Two propeller motors ride on a platform high above the deck of a toy car, and this upright is all that holds them there. Quantity: 10,000 a year.

Take the midpoint between the two lower fixing screws as datum. Those M3 screws are 40 mm apart, in angle brackets on the deck. A second pair, also 40 mm apart, sits 100 mm higher and holds the platform's brackets. The deck is 6.5 mm below the lower screws, and the platform's underside 6.5 mm above the upper ones.

The propellers push fore and aft, square to the faces the brackets lie on (the lower pair in front, the upper behind), with 0.16 N at 118.5 mm above datum. They turn at roughly 2,700 and 3,400 rpm and shake it. About 70 g rests on top. The motors' 1 mm wires run down the upright and should be held by it, passing through with crimped contacts that need a 4 mm opening. Parts of our range bolt on at 10 mm pitch.

Stiffness decides here, not strength. I use a flat sheet of DC01, 1 mm thick, 50 × 110 mm, with 5 × 11 holes of 4 mm. The grid takes both pairs of screws, and the free holes let the wires be woven in and out, so they need no clips.

Across a row of holes 30 mm of metal remains, a section modulus of 5 mm³. The thrust gives 0.16 × 118.5 = 19 N mm there, under 4 MPa. The top moves about 0.13 mm. A 1.5 mm ABS sheet of the same outline would move about 3.5 mm and shake visibly.

The height of 110 mm leaves 1.5 mm to the deck and to the platform, so the brackets set the position and the sheet's edges never bear.

Being flat, it needs no bending: the holes are pierced together, then the outline is blanked with 3 mm corners. Both leave burrs, which would chafe the woven wires as the upright shakes and could cut fingers, so the piece is deburred all over in a vibratory tub before it is zinc-plated.

CAD program (FreeCAD, mm):

```python
"""Mast, lying flat with its height along y: the origin is the sheet's centre, and the midpoint between the lower screws is at y = -50."""

import FreeCAD as App
import Part
from FreeCAD import Vector

PITCH = 10
HOLE = 4  # clears M3
COLUMNS, ROWS = 11, 5  # holes along the mast's height and across its width
PLATE_LENGTH, PLATE_WIDTH = COLUMNS * PITCH, ROWS * PITCH
SHEET = 1
MAST_CORNER = 3

plate = Part.makeBox(PLATE_WIDTH, PLATE_LENGTH, SHEET, Vector(-PLATE_WIDTH / 2, -PLATE_LENGTH / 2, 0))
corners = [e for e in plate.Edges if abs(e.CenterOfMass.z - SHEET / 2) < 1e-6]
plate = plate.makeFillet(MAST_CORNER, corners)

holes = []
for i in range(ROWS):
    for j in range(COLUMNS):
        x = (i - (ROWS - 1) / 2) * PITCH
        y = (j - (COLUMNS - 1) / 2) * PITCH
        holes.append(Part.makeCylinder(HOLE / 2, SHEET + 2, Vector(x, y, -1)))
mast = plate.cut(holes)

result = mast
Part.show(result)
```
